This arm takes the tilt drive's torque from its shaft to the plate that carries a camera. The worst case is a stall at 5.8 N m, and the joint to the shaft must have no play. The arm also bears 20 N, half the payload.

Datum: the tilt axis, with y outward from the gearbox's middle.

- Shaft: 8 mm, ground to s6 where the arm sits, ending at y 32.3.
- Gearbox wall at y 21.4; the arm runs 1.3 mm clear of it. A bearing boss 18.4 mm across stands out around the shaft, and a 16 mm disc spring on it must bear on the arm at y 25.05. An O-ring, 19.1 x 1.6, seals against the arm around the boss.
- Stop pegs: 3 mm, reaching y 24.9, at 19.1 rearward and 1 up, and at 19 forward and 12.7 down. The arm meets them at 39° rearward and 85° forward.
- Plate: rests 33.5 above the axis, with M3 screws at ±7 fore and aft, y 27.5.

Indoor use; 600 a year.

Torque without play calls for a press fit, and a pin guards it against slipping. The 8 mm H7 bore takes the shaft's end, and a 2.5 mm spring pin crosses both. The pin shears at 4.38 kN × 4 mm = 17.5 N m, three times the stall torque.

The arm is milled from 6061-T6 flat bar, cross-drilled in a jig and anodised black.

A recess 18.8 mm across and 2.35 mm deep clears the boss and gives the spring its seat at y 25.05. That leaves 7.25 mm of the 9.6 mm thickness for the press fit, and the pin lies in the middle of it.

The pegs settle the width. With 25.4 mm the straight sides meet them at 39° and 85°, so the arm needs no separate stop faces. It ends 11.7 mm below the axis, 2.3 mm past the recess. Two M3 threads, 8 mm deep, take the plate's screws in the top.

The model, in CadQuery:

```python
"""Pinned arm.

The origin lies on the tilt axis, in the middle of the arm's thickness (the brief's y 27.5).
Here y is up, -x forward and +z toward the gearbox, so LEFT is the arm's top and UP its inner face.
"""

import math
import cadquery as cq

BREAK = 0.3  # broken edges and lead-ins
PITCH = {2: 0.4, 2.5: 0.45, 3: 0.5, 4: 0.7, 5: 0.8, 6.35: 1.27}  # the small screws are metric, and all are set with medium threadlocker
CORE = {2: 1.6, 2.5: 2.05, 3: 2.5, 4: 3.3, 5: 4.2, 6.35: 5.1}  # tap drills
PIN_D = 2.5
JOURNAL_D = 8
MAIN_FLANGE = 1.1
FLANGE = 0.8
BOSS_D, BOSS = 18.4, 2  # the bearing boss: across, and out from the gearbox wall
SPRING_FITTED = 0.55  # the disc spring's height between bearings without play; their end play, and flanges under size, let it rise, to about 0.75 at most
SHIM = 0.4
SEAL_WASHER = 0.1
SEAL_GAP = FLANGE + SHIM
GAP = SEAL_GAP + SEAL_WASHER  # between faces that turn on each other
RECESS_D, RECESS = BOSS_D + 0.4, BOSS + MAIN_FLANGE + SPRING_FITTED - GAP  # for boss, bearing and spring
ARM_WIDTH, ARM, ARM_BELOW, ARM_ABOVE = 25.4, 9.6, 11.7, 33.5
ARM_SCREW_X, ARM_THREAD = 7, 8


def drilled_depth(d, thread):
    """The tap drill runs a pitch and a half past the thread."""
    return thread + math.ceil(15.1 * PITCH[d]) / 10


# The arm lies in the xy plane, y up, with the shaft's bore along z.
arm = (
    cq.Workplane("XY", origin=(0, -ARM_BELOW, 0))
    .box(ARM_WIDTH, ARM_BELOW + ARM_ABOVE, ARM, centered=(True, False, True))
    .faces("|Z").edges().chamfer(BREAK)
)

# shaft bore and bearing recess
arm = (
    arm.faces(">Z").workplane(origin=(0, 0, 0))
    .cboreHole(JOURNAL_D, RECESS_D, RECESS)  # H7
    .edges(cq.selectors.RadiusNthSelector(0)).chamfer(BREAK)
)

# tapped holes in the arm's top
arm = (
    arm.faces(">Y").workplane(origin=(0, 0, 0))
    .pushPoints([(-ARM_SCREW_X, 0), (ARM_SCREW_X, 0)])
    .cboreHole(CORE[3], 3, ARM_THREAD, drilled_depth(3, ARM_THREAD))
)

# cross pin, from the front
arm = (
    arm.faces("<X").workplane(origin=(0, 0, -RECESS / 2))
    .cskHole(PIN_D, PIN_D + 2 * BREAK, 90)
)

result = arm
```
